A traction battery case for a flying car is a bent aluminium tray, open at both ends. This part closes an end, and the joint must be tight against water and gas.

- Datum: the middle of the tray's underside, x across, z up.
- The tray is 1.5 thick. Its inner side faces are at x ±148.5, its floor's top is at z 1.5 and its inside bends have a radius of 3. Its walls end at z 134, where a flat rim is laid on.
- A power socket sits at x 0, z 75: a body of 29 passes inward, with two M5 screws at x ±26.
- A pressure vent with an M20 thread sits at x 80, z 75, and seals on the outer face.
- The other end of the case takes a service plug with the same mounting, and a vent of its own in the same place, seen from outside.
- Volume: 40 a year.

Tightness calls for a welded wall, so I use the tray's own kind of sheet: 5052-H32, 1.5 mm thick. Equal thickness lets both edges melt evenly.

The blank is 297 wide and 132.5 high and fills the tray's section without a gap. Its lower corners have a radius of 3 to follow the bends, because a square corner would stand off the floor. The upper corners are sharp, so the weld runs right up to the rim, and the top edge is level with the tray's walls.

Laser cutting makes all openings in the same pass: 30 for the socket's body, two of 5.5 for its screws and 20.4 for the vent's thread. The wall stays flat, since the vent's face seal needs that. As plug and socket share one mounting, one piece serves both ends.

The model, in CadQuery:

```python
"""Pack end. Welded tight into the tray; x across the pack, y up."""

import cadquery as cq

PACK_W = 300
PACK_H = 141
PACK_T = 1.5
RIM_T = 4
GASKET_SQUEEZED = 1.5
PACK_VENT_D = 20
PACK_VENT_Y = 80
SOCKET_Z = 75
SOCKET_PITCH = 52

PACK_BEND = 2 * PACK_T  # inside radius
PACK_WALL_H = PACK_H - PACK_T - GASKET_SQUEEZED - RIM_T

half = PACK_W / 2 - PACK_T

result = (
    cq.Workplane("XY", origin=(0, PACK_T, 0))
    .box(2 * half, PACK_WALL_H - PACK_T, PACK_T, centered=(True, False, False))
    .edges("|Z")
    .edges("<Y")
    .fillet(PACK_BEND)
    .faces(">Z")
    .workplane(origin=(0, SOCKET_Z, 0))
    .pushPoints([(0, 0)])
    .hole(30)
    .pushPoints([(-SOCKET_PITCH / 2, 0), (SOCKET_PITCH / 2, 0)])
    .hole(5.5)
    .pushPoints([(PACK_VENT_Y, 0)])
    .hole(PACK_VENT_D + 0.4)
)
```
